Output shaft of a 100 W servo motor, 5,000 rpm at most. The mounting face is zero and rearward is plus.

The customer's hub needs 8 h6 from -25, a 3 x 3 x 16 key centred at -15, and M3, 8 mm deep, in the end. A rubber seal lip runs on the 8 mm diameter close to the face. The front bearing (8 x 19 x 6) sits from 1.8 to 7.8; its inner ring is 11.5 mm outside. The rear one (6 x 15 x 5) sits from 64 to 69. Both inner rings turn with the shaft.

Between them a rotor stack with a 9.00 mm bore, and a ring at each end, fill 9.9 to 52.4; they are pressed on from behind. An encoder hub with a 5.00 mm bore stands against the rear bearing, and an M3 screw with its head seat at 79 draws it down.

Loads: 78 N across at -15, 39 N along, 0.96 N m. Make 20,000 a year, and allow for weeks in a parcel or on a shelf.

Everything slides on from one end or the other, so the diameters step down both ways from an 11 mm collar between 7.8 and 9.9. The collar stops the front bearing on one side and the rotor on the other.

C45 is strong enough: at the front bearing, 78 N x 19.8 mm on an 8 mm round gives 31 MPa. It also hardens by induction, which the track under the seal lip needs against wear. The shaft is turned from bar, the keyway milled, and all seats ground in one holding, between centres, so that they run true. A square-edged M3 hole would give the grinder's centres only a sharp rim to run on, so each hole starts with a 60° countersink, 4 mm wide at the face and so 0.9 mm deep. Oil keeps rust off.

The journals are 8.005 and 6.005 mm, a light press for the inner rings. The rotor's seat is 9.03 mm, which is 0.03 mm tight. Behind it the shaft drops to 8.5 mm, and its shoulder at 64 bears on the rear bearing. The 4.99 mm tail centres the encoder hub and has an M3 thread. At the front, 0.7 mm of steel remains between thread and keyway floor.

The model, in CadQuery:

```python
"""Shaft."""

import cadquery as cq

FRONT_BEARING = (8, 19, 6, 11.5)
REAR_BEARING = (6, 15, 5, 8.9)
FRONT_BEARING_Z = 1.8
REAR_BEARING_Z = 64
REAR_BEARING_END = REAR_BEARING_Z + REAR_BEARING[2]
WAVE_HIGH = 1
SHEET_T = 0.35
SHEETS = 110
CORE_L = SHEETS * SHEET_T
CORE_Z = 11.9
CORE_END = CORE_Z + CORE_L
ROTOR_BORE = 9
BALANCE_T = 2
SHAFT_D = 7.995  # 8 h6
SHAFT_OUT = 25
JOURNAL_OVER = 0.005  # k5
COLLAR_D = 11
COLLAR_Z = FRONT_BEARING_Z + FRONT_BEARING[2]
ROTOR_SEAT_D = ROTOR_BORE + 0.03
ROTOR_SEAT_Z, ROTOR_SEAT_END = CORE_Z - BALANCE_T, CORE_END + BALANCE_T + 1
NECK_D = 8.5
SHAFT_END = 76
END_THREAD, END_THREAD_L, END_DRILL_L = 3, 8, 10
END_CENTRE_D = 4  # a 60 degree countersink, for grinding between centres
KEY_W, KEY_L, KEY_DEPTH, KEY_Z = 3, 16, 1.8, -15
KEYWAY_W = KEY_W - 0.02  # P9
KEY_FLOOR = SHAFT_D / 2 - KEY_DEPTH
HUB_BORE = 5
TAIL_D, TAIL_Z = HUB_BORE - 0.01, REAR_BEARING_END - 0.2


def half_section(*points):
    """A profile of (radius, z) points, to be revolved about z."""
    return cq.Workplane("XZ").polyline(points).close()


def shaft_steps():
    """The shaft's diameters from its front end rearward, as (diameter, from, to)."""
    return [(SHAFT_D, -SHAFT_OUT, FRONT_BEARING_Z - WAVE_HIGH), (FRONT_BEARING[0] + JOURNAL_OVER, FRONT_BEARING_Z - WAVE_HIGH, COLLAR_Z),
            (COLLAR_D, COLLAR_Z, ROTOR_SEAT_Z), (ROTOR_SEAT_D, ROTOR_SEAT_Z, ROTOR_SEAT_END), (NECK_D, ROTOR_SEAT_END, REAR_BEARING_Z),
            (REAR_BEARING[0] + JOURNAL_OVER, REAR_BEARING_Z, TAIL_Z), (TAIL_D, TAIL_Z, SHAFT_END)]


shaft = half_section(
    (0, -SHAFT_OUT), *[(d / 2, z) for d, *ends in shaft_steps() for z in ends], (0, SHAFT_END)
).revolve(360, (0, 0, 0), (0, 1, 0))

for z in (-SHAFT_OUT, ROTOR_SEAT_END, TAIL_Z, SHAFT_END):
    shaft = (
        shaft.edges("%CIRCLE")
        .filter(lambda e: abs(e.Center().z - z) < 0.01)
        .sort(lambda e: e.radius())[-1]
        .chamfer(0.2)
    )

for end, way in ((-SHAFT_OUT, 1), (SHAFT_END, -1)):
    tap, drill = END_THREAD / 2, (END_THREAD - 0.5) / 2
    hole = [(0, 0), (END_CENTRE_D / 2, 0), (tap, (END_CENTRE_D / 2 - tap) * 3 ** 0.5), (tap, END_THREAD_L),
            (drill, END_THREAD_L), (drill, END_DRILL_L), (0, END_DRILL_L + 0.75)]
    shaft = shaft.cut(
        half_section(*[(r, end + way * depth) for r, depth in hole]).revolve(360, (0, 0, 0), (0, 1, 0))
    )

keyway = (
    cq.Workplane("YZ", origin=(KEY_FLOOR, 0, KEY_Z))
    .slot2D(KEY_L, KEYWAY_W, 90)
    .extrude(KEY_W)
)

result = shaft.cut(keyway)
```
